Workshop cranes lift an empty 7.9 t cart by swivel hoist rings that are screwed in from above, through holes in its 14 mm deck. The deck is too thin to hold them.

- Each ring has an M30 thread and is rated 5 t. Slings may hang unevenly, so two opposite rings must be able to bear the whole cart: 39 kN each.
- The hole's axis is 90 mm from the side face of a box girder.
- Free space below the deck: 182 mm out from the girder to a side rail, and 105 mm along the girder either way from the axis. A cable tube passes 75 mm below the deck's underside.
- Deck and girder are weldable steel.
- No part may stand above the deck when the rings are out.
- 160 a year.

A pull of 39 kN, 90 mm from the girder, gives 3.5 kN m at the girder's face. A solid bar 90 mm wide and 50 mm thick has a section modulus of 90 × 50² / 6 = 37,500 mm³, so it sees 94 MPa even without help from the deck. S355 leaves more than three times that before it yields.

The 39 kN is the upright part of the pull, and slings that lean pull harder. At 45° two of them would pull 39 / cos 45° = 55 kN each, more than the ring's 5 t, or 49 kN. Opposite rings stand 3 m apart, so slings to one hook must each be at least 2.7 m long: they then lean 34° and pull 47 kN. The sideways part, 26 kN, goes into the deck, to which the block is welded as well.

The block is 180 mm long. It starts at the girder's face, where it is welded, and stops 2 mm short of the rail. It lies under the deck, so the ring's pull presses it up against the plate and does not only hang on the seams.

The M30 thread goes right through the 50 mm, 1.7 times its diameter, and 25 mm stay free above the cable tube. Flat bar, sawn, drilled and tapped, needs no other machining.

CAD program (FreeCAD, mm):

```python
"""Lifting block."""

import FreeCAD as App
import Part
from FreeCAD import Vector

LIFT_L = 180
LIFT_W = 90
LIFT_H = 50
LIFT_THREAD = 30


def make_lifting_block():  # under the deck, for an M30 swivel hoist ring of 5 t: any two opposite rings bear the empty cart
    block = Part.makeBox(LIFT_L, LIFT_W, LIFT_H, Vector(-LIFT_L / 2, -LIFT_W / 2, 0))
    return block.cut(Part.makeCylinder(LIFT_THREAD / 2, LIFT_H))


result = make_lifting_block()
Part.show(result)
```
